This part locks a 0.5 kg contactor onto a 35 mm hat rail and is pulled down with a screwdriver, under 20 N, to release it. Measure down from the lower shoulder of the base's rail recess, and depth from the mounting face. The rail's 1 mm lip lies 4 to 5 mm deep, its edge 0.4 mm above the shoulder. The latch slides in a way 17 mm wide and 5 mm deep, closed behind by 1.8 mm lips that leave 14 mm open; for the first 5.1 mm down the way is 20.4 mm wide. From 20.5 mm down it widens to 20 mm, which forms two shoulders. A spring of 3.5 mm diameter, centred 3 mm deep, stands on a 3.5 mm wide abutment 15.5 mm down, which reaches from the way's floor back to 2.3 mm deep; it gives 8 N at 13.1 mm length and 2.4 N more per millimetre. The body ends 27 mm down; from 21.5 mm down a notch 9.4 mm wide runs through its mounting plate in front of the latch, and lets the screwdriver in. Snapping the contactor on must need no tool.

Acetal slides well on a glass-filled base and springs back, so one moulding can be bolt, slide and snap. The head is 20 mm wide and 2.4 mm long, which leaves 2.7 mm of travel in its way. Its nose reaches 2.4 mm past the shoulder, so full travel draws it clear of the rail.

The nose's rear face is a ramp, on which the rail's lip pushes the latch down as the contactor swings in. Its front face slopes too, so the spring wedges the lip forward against the base and takes up play. Drawn right down, the spring is compressed 6.1 mm and gives 6.1 x 2.4 = 14.6 N.

Two arms, 1.4 mm thick, carry barbs that spread behind the shoulders and keep the latch in. Going in, they bend 0.5 mm over 11 mm, a strain of about 0.9%. The spring lies in a pocket in the middle. The tail stands 3 mm below the body, with a 6.4 x 2.2 mm eye for the screwdriver.

The model, in OpenSCAD:

```openscad
// Rail latch, as it sits in the base: x to the right, y up from the middle of the mounting face, z the depth from that face.
// The lower shoulder of the rail recess, from which the brief measures down, is at y = RAIL_BOTTOM = -14.5.

$fn = 96;

HEIGHT = 83;
WALL = 1.8;
THIN = 1.2;
DRAFT = 0.5;
PLAY = 0.2;
SNUG = 0.1;
RAIL_Z = 5;
BARB = 0.5;
RAIL_RECESS = 35.4;
RAIL_REACH = 1.6;
RAIL_HOOK_Y = 19.3;
RAIL_TOP = RAIL_HOOK_Y + RAIL_REACH;
RAIL_BOTTOM = RAIL_TOP - RAIL_RECESS;
LATCH_X = 8.5;
LATCH_HEAD_X = 10;
LATCH_HEAD_L = 2.4;
LATCH_REACH = 2.4;
LATCH_HEAD_Y = RAIL_BOTTOM - LATCH_HEAD_L;
ARM_Y = -24;
SHOULDER_Y = -35;
EYE_Y = -41.4;
EYE = [6.4, 2.2];
TAB_Y = -44.5;
LATCH_SPRING = 3.5;
LATCH_Z = 3;
POCKET_Z = LATCH_Z - (LATCH_SPRING + PLAY) / 2;
ABUTMENT_Z = 2.3;
NOSE_Z = [2.9, 3.4];
ARM_T = 1.4;
ARM_GAP = 1.4;
BARB_L = 3;

nose = RAIL_BOTTOM + LATCH_REACH;
top = RAIL_Z - PLAY;
wing = LATCH_X - PLAY;
arm = LATCH_X - PLAY - ARM_T;
eps = 0.01;

function span(size, middle = 0) = [middle - size / 2, middle + size / 2];

// Extrudes a rectangle down from z[0] to z[1], narrowing by the draft as it goes.
// A straight lead of eps above z[0] overlaps the face it starts from.
module block(x, y, z, r = 0) {
    size = [x[1] - x[0], y[1] - y[0]];
    h = z[0] - z[1];
    inset = h * tan(DRAFT);
    translate([(x[0] + x[1]) / 2, (y[0] + y[1]) / 2, z[0]])
        mirror([0, 0, 1])
            hull() {
                if (r > 0) {
                    for (i = [-1, 1], j = [-1, 1])
                        translate([i * (size[0] / 2 - r), j * (size[1] / 2 - r), 0]) {
                            cylinder(h = h, r1 = r, r2 = r - inset);
                            translate([0, 0, -eps]) cylinder(h = eps, r = r);
                        }
                } else {
                    linear_extrude(h, scale = [1 - 2 * inset / size[0], 1 - 2 * inset / size[1]])
                        square(size, center = true);
                    translate([0, 0, -eps]) linear_extrude(eps) square(size, center = true);
                }
            }
}

// head: the rail's lip pushes it aside by the ramp; then the spring wedges the lip against the base
module head() {
    rotate([90, 0, 90])
        linear_extrude(2 * LATCH_HEAD_X, center = true)
            polygon([
                [LATCH_HEAD_Y, PLAY], [RAIL_BOTTOM, PLAY], [nose, NOSE_Z[0]], [nose, NOSE_Z[1]],
                [RAIL_BOTTOM - PLAY, top], [LATCH_HEAD_Y, top]
            ]);
}

// plate with two barbed arms that keep the latch in its way
module plate() {
    translate([0, 0, top])
        mirror([0, 0, 1])
            linear_extrude(top - WALL - SNUG)
                for (side = [0, 1])
                    mirror([side, 0])
                        polygon([
                            [0, TAB_Y], [arm - ARM_GAP, TAB_Y], [arm - ARM_GAP, ARM_Y], [arm, ARM_Y],
                            [arm, SHOULDER_Y - BARB_L], [wing - PLAY, SHOULDER_Y - BARB_L],
                            [LATCH_X + BARB, SHOULDER_Y - BARB], [LATCH_X + BARB, SHOULDER_Y],
                            [wing, SHOULDER_Y], [wing, LATCH_HEAD_Y + eps], [0, LATCH_HEAD_Y + eps]
                        ]);
}

// spring pocket, the way for its abutment, and the eye for a screwdriver, which stands out below the body
difference() {
    union() {
        head();
        plate();
        block(span(EYE[0] + 2 * THIN), [TAB_Y, LATCH_HEAD_Y + 1], [WALL + SNUG, PLAY]);
    }
    block(span(LATCH_SPRING + 2 * PLAY), [SHOULDER_Y, LATCH_HEAD_Y], [top, POCKET_Z]);
    block(span(LATCH_SPRING + 2 * PLAY), [-HEIGHT, LATCH_HEAD_Y], [top, ABUTMENT_Z - PLAY]);
    block(span(EYE[0]), span(EYE[1], EYE_Y), [top, 0], r = 0.5);
}
```
